Cover for the left wheel module of a robot vacuum. It keeps dust from the electronics and holds the arm's pivots down. Datum: pivot axis at the wheel box's inboard wall; coordinates rearward, outboard, up.

- Chassis box: -16.7 to 78.8 by 0 to 37 inside, walls 1.8, open at height 0. Screw bosses (2.6 mm) at (29.3, -7.6), (86.3, 10), (-24.2, 31).
- Journals: 28 mm inboard, 8 mm outboard.
- Wheel: 55 mm, from 1.5 to 17.5 outboard; highest axle position (49.7, -5.2 up), where the arm must stop.
- Gear case: 18.5 to 35.5 outboard, 13.5 mm either side of the arm's line, with screw lugs and a disc round the axle out to 17 mm; its spring finger swings up to 23 mm.
- Spring: far hook at (61.9, 26, 20), 5.3 N.
- Lift switch, 5.8 thick: holes at (7.8, 6.3) and (7.8, 12.8), mid-height 20.5.
- Deck above: 25.5.

Two thin leads cross the top. Worst wheel load: 15 N.

Height is what's scarce: the raised tyre reaches 22.3 mm and the deck is at 25.5. So the roof has two levels. Over the tyre it rises to 25 mm, with its underside 1.1 mm above the rubber. Everywhere else it stays at 16.6, and the space above holds spring, switch and leads, outside the dusty box.

ABS, moulded with a 1.6 mm roof and 1.8 mm walls, is stiff enough. The walls' lower edges have half-round seats, 28.3 and 8.3 mm across, that close the chassis' saddles over the journals, so the arm is simply laid in. Three ears take the screws.

A slot in the low roof lets the arm's finger through to the spring. The spring's far end hooks into a 1.6 mm eye on a post, with a window below it so that the core can form its underside. Slot and window stay open to the box, about 4 cm² together, and don't seal out fine dust; while the fan runs, its exhaust fills the body and blows outward through them. A rib hanging above the axle's highest position stops the arm, so that, seen from the side, the wheel's load passes almost straight up. Two bosses carry the switch, and four forks guide the leads. The forks' mouths are 2.8 mm wide and the leads at most 2.2 mm thick, so it's the deck, 0.8 mm above the forks, that keeps them in.

The part in FreeCAD (millimetres):

```python
"""Left hood.

The origin is the robot's centre, at the underside of the chassis; x runs rearward, y to the robot's right, z up.
The brief's datum lies at (-21.3, -78, 25), and outboard is -y.
"""

import FreeCAD as App
import Part
from FreeCAD import Vector
from math import cos, radians, sin, sqrt, tan

LEFT, RIGHT = -1, 1
SIDES = (LEFT, RIGHT)


def polar(radius, angle, centre=(0, 0)):
    return centre[0] + radius * cos(radians(angle)), centre[1] + radius * sin(radians(angle))


def both(*places):
    """Each place on the left and on the right."""
    return [(x, side * y) for x, y in places for side in SIDES]


DRAFT, LEAD_IN = 0.6, 0.3
THIN_CORNER_R = 0.8
PILOT = {2: 1.6, 2.2: 1.8, 2.6: 2.1, 2.9: 2.4}  # mouths of the holes for tapping screws
MODULE = 0.5
PINION_Z = 13
WHEEL_Z = 37
MESH = MODULE * (PINION_Z + WHEEL_Z) / 2
ARM_L, ARM_DROP, ARM_TRAVEL = 4 * MESH, 30, 24
AXLE_X = 22
PIVOT_X, PIVOT_H = AXLE_X - ARM_L * cos(radians(ARM_DROP)), ARM_L * sin(radians(ARM_DROP))
CASE_Y = 96.5
CASE_W = 17
CASE_R = 13.5
SLEEVE_R = 14
PIVOT_D = 8
SADDLE_PLAY = 0.3
BOX_X0, BOX_X1, BOX_Y0, BOX_Y1, BOX_T = -38, 57.5, 78, 115, 1.8  # wheel box
OPENING_Y = 98.5
HOOD_LOW_H, HOOD_H, HOOD_T = 41.6, 50, 1.6
HOOD_SCREWS = [(8, 70.4), (65, 88), (-45.5, 109)]
FINGER_ANGLE, FINGER_R, FINGER_T = 78, 20.5, 4
LUG_D, LUG_T, LUG_EYE_D = 4.4, 2, 1.6  # the eyes that the spring is hooked into
SPRING_Y = CASE_Y + CASE_W / 2 - LUG_T / 2
SPRING_L = 56
SPRING_X, SPRING_H = polar(FINGER_R, FINGER_ANGLE, (PIVOT_X + LUG_EYE_D / 2, PIVOT_H))
ANCHOR_X = SPRING_X + SPRING_L + LUG_EYE_D / 2
LIFT_SWITCH_Y, LIFT_SWITCH_H, LIFT_SWITCH_T, LIFT_BOSS_L = 87.5, HOOD_LOW_H + 3.9, 5.8, 4.1
LIFT_HOLES, LIFT_PIVOT, LIFT_LEVER_L = both((5, 3.25)), (-0.4, -5.2), 12.5
LIFT_ANGLE = 1
LIFT_SWITCH_X = PIVOT_X + FINGER_T / 2 + 0.13 - LIFT_PIVOT[0] + LIFT_LEVER_L * sin(radians(LIFT_ANGLE))
FORK_SLOT, FORK_PRONG, FORK_T = 3.2, 1.4, 2
ROOF_LANE_Y = 112.5
ROOF_FORKS = (-30, -2, 24)
LIFT_FORK = (-30, 80)


def outline(points, z, radius=0, inset=0):
    """A right-angled polygon with rounded corners, at height z, with every side moved inward by inset."""
    points = [Vector(x, y, z) for x, y in points]
    if sum(a.x * b.y - b.x * a.y for a, b in zip(points, points[1:] + points[:1])) < 0:
        points.reverse()
    corners = []
    for i, point in enumerate(points):
        before = (point - points[i - 1]).normalize()
        after = (points[(i + 1) % len(points)] - point).normalize()
        turn = round(before.cross(after).z)  # 1 at an outer corner, -1 at an inner one
        inward = after - before
        corner = point + inward * (turn * inset)
        r = radius - turn * inset if radius else 0
        corners.append((corner - before * r, corner + inward * (r * (1 - sqrt(0.5))), corner + after * r))
    edges = []
    for i, (start, middle, end) in enumerate(corners):
        if radius:
            edges.append(Part.Arc(start, middle, end).toShape())
        edges.append(Part.LineSegment(end, corners[(i + 1) % len(corners)][0]).toShape())
    return Part.Wire(edges)


def panel(x0, x1, y0, y1):
    return [(x0, y0), (x1, y0), (x1, y1), (x0, y1)]


def pad(length, width, at=(0, 0)):
    return panel(at[0] - length / 2, at[0] + length / 2, at[1] - width / 2, at[1] + width / 2)


def prism(points, z0, z1, angle=DRAFT, radius=0):
    """The outline drawn from z0 to z1; radius rounds its corners at z0."""
    if not angle:
        return Part.Face(outline(points, z0, radius)).extrude(Vector(0, 0, z1 - z0))
    inset = abs(z1 - z0) * tan(radians(angle))
    return Part.makeLoft([outline(points, z0, radius), outline(points, z1, radius, inset)], True, True)


def post(d, z0, z1):
    return Part.makeCylinder(d / 2, abs(z1 - z0), Vector(0, 0, min(z0, z1)))


def pilot(size, z0, z1):
    """The cored hole for a tapping screw, down from its mouth at z0, with a lead-in."""
    r, depth, down = PILOT[size] / 2, z0 - z1, Vector(0, 0, -1)
    mouth = Part.makeCone(r + LEAD_IN, r, LEAD_IN, Vector(0, 0, z0), down)
    core = Part.makeCone(r, r - depth * tan(radians(DRAFT)), depth - LEAD_IN, Vector(0, 0, z0 - LEAD_IN), down)
    return mouth.fuse(core)


def rod(d, a, b):
    way = Vector(*b) - Vector(*a)
    return Part.makeCylinder(d / 2, way.Length, Vector(*a), way)


def cable_fork(z0, z1, top):
    """Stands from z0 to top, with a slot along x that begins at z1; two beads narrow its mouth to 2.8 mm."""
    fork = prism(pad(FORK_T, FORK_SLOT + 2 * FORK_PRONG), top, z0, angle=-DRAFT)
    fork = fork.cut(prism(pad(2 * FORK_T, FORK_SLOT), z1, top, angle=0))
    for side in SIDES:
        y = side * (FORK_SLOT / 2 + 0.4)
        fork = fork.fuse(rod(1.2, (-0.8, y, top - 0.8), (0.8, y, top - 0.8)))
    return fork.removeSplitter()


def on_side(side, points):
    return [(x, side * y) for x, y in points]


def wheel_box(side, grow=0):
    return on_side(side, panel(BOX_X0 - grow, BOX_X1 + grow, BOX_Y0 - grow, BOX_Y1 + grow))


def saddles(side):
    """The two seats in which a wheel arm swings, half in the chassis and half in the hood."""
    return [
        rod(2 * SLEEVE_R + SADDLE_PLAY, (PIVOT_X, side * (BOX_Y0 - 3), PIVOT_H), (PIVOT_X, side * (BOX_Y0 + 1), PIVOT_H)),
        rod(PIVOT_D + SADDLE_PLAY, (PIVOT_X, side * (BOX_Y1 - 1), PIVOT_H), (PIVOT_X, side * (BOX_Y1 + 3), PIVOT_H)),
    ]


def arm_flank(x, angle, way):
    """The height at x of a gear case's upper (1) or lower (-1) flank, with the arm so many degrees down."""
    return PIVOT_H - (x - PIVOT_X) * tan(radians(angle)) + way * CASE_R / cos(radians(angle))


def hook_window():
    """Through the hood's roof, under the eye of the spring's anchor."""
    return prism(panel(-LUG_D / 2 - 0.4, 3, -LUG_D / 2 - 0.4, LUG_D / 2 + 0.4), HOOD_LOW_H - 2, SPRING_H - LUG_T / 2)


side = LEFT

boxes = []
for grow, inset in ((BOX_T, 0), (0, HOOD_T)):
    box = prism(wheel_box(side, grow), PIVOT_H, HOOD_H - inset, radius=2 + grow)
    x, y = 4 + inset, OPENING_Y + 1 - inset
    step = on_side(side, [(-50, 70), (x, 70), (x, y), (70, y), (70, 125), (-50, 125)])
    box = box.cut(prism(step, HOOD_LOW_H - inset, HOOD_H + 1, angle=-DRAFT)).removeSplitter()
    if inset:
        # all edges of the roof
        edges = [e for e in box.Edges if e.CenterOfMass.z > HOOD_LOW_H - inset - 0.1]
    else:
        # the two edges in which the high part's walls stand on the low roof
        edges = [
            e for e in box.Edges
            if abs(e.CenterOfMass.z - HOOD_LOW_H) < 0.01
            and (abs(e.CenterOfMass.x - x) < 0.01 or abs(e.CenterOfMass.y - side * y) < 0.01)
        ]
    boxes.append(box.makeFillet(THIN_CORNER_R, edges))
part = boxes[0].cut(boxes[1])

for saddle in saddles(side):
    part = part.cut(saddle)

for x, y in on_side(side, HOOD_SCREWS):
    inward = (min(max(x, BOX_X0 - 1), BOX_X1 + 1), side * max(abs(y), BOX_Y0 - 1))
    at = ((inward[0] + x) / 2, (inward[1] + y) / 2)
    part = part.fuse(post(7, PIVOT_H, PIVOT_H + 2).translated(Vector(x, y, 0)))
    part = part.fuse(prism(pad(abs(inward[0] - x) or 7, abs(inward[1] - y) or 7, at), PIVOT_H, PIVOT_H + 2, angle=0))
    part = part.removeSplitter().cut(post(2.9, PIVOT_H, PIVOT_H + 2).translated(Vector(x, y, 0)))

x = PIVOT_X + ARM_L * cos(radians(ARM_DROP - ARM_TRAVEL))  # upper stop
stop = panel(x, x + 6, side * (CASE_Y + 7.7), side * (CASE_Y + 9.3))
part = part.fuse(prism(stop, arm_flank(x, ARM_DROP - ARM_TRAVEL, 1), HOOD_LOW_H - 1, angle=-DRAFT)).removeSplitter()

slot = [(-12, -13), (2.7, -13), (2.7, -1), (8, -1), (8, CASE_W / 2 + 1), (-12, CASE_W / 2 + 1)]
slot = [(PIVOT_X + x, side * (CASE_Y + y)) for x, y in slot]
part = part.cut(prism(slot, HOOD_LOW_H - 2, HOOD_LOW_H, angle=0, radius=0.8))

anchor = Vector(ANCHOR_X, side * SPRING_Y, 0)
for lug in (
    prism(panel(2.5, 5.5, -LUG_D / 2 - 0.3, LUG_D / 2 + 0.3), HOOD_LOW_H, SPRING_H + LUG_T / 2),
    prism(panel(0, 3.5, 0.1 - LUG_D / 2, LUG_D / 2 - 0.1), SPRING_H - LUG_T / 2, SPRING_H + LUG_T / 2, angle=0),
    post(LUG_D, SPRING_H - LUG_T / 2, SPRING_H + LUG_T / 2),
):
    part = part.fuse(lug.translated(anchor)).removeSplitter()
part = part.cut(hook_window().translated(anchor))
part = part.cut(post(LUG_EYE_D, HOOD_LOW_H, HOOD_H).translated(anchor))

fork = cable_fork(HOOD_LOW_H - 0.5, HOOD_LOW_H + 0.3, HOOD_H - 0.3)
for x, y in on_side(side, [LIFT_FORK, *[(x, ROOF_LANE_Y) for x in ROOF_FORKS]]):
    part = part.fuse(fork.translated(Vector(x, y, 0))).removeSplitter()

seat = LIFT_SWITCH_H - LIFT_SWITCH_T / 2
for x, y in LIFT_HOLES:
    place = Vector(LIFT_SWITCH_X + x, side * LIFT_SWITCH_Y + y, 0)
    part = part.fuse(post(4.4, seat, seat - LIFT_BOSS_L).translated(place)).removeSplitter()
    part = part.cut(pilot(2, seat, seat - LIFT_BOSS_L).translated(place))

result = part.removeSplitter()
Part.show(result)
```
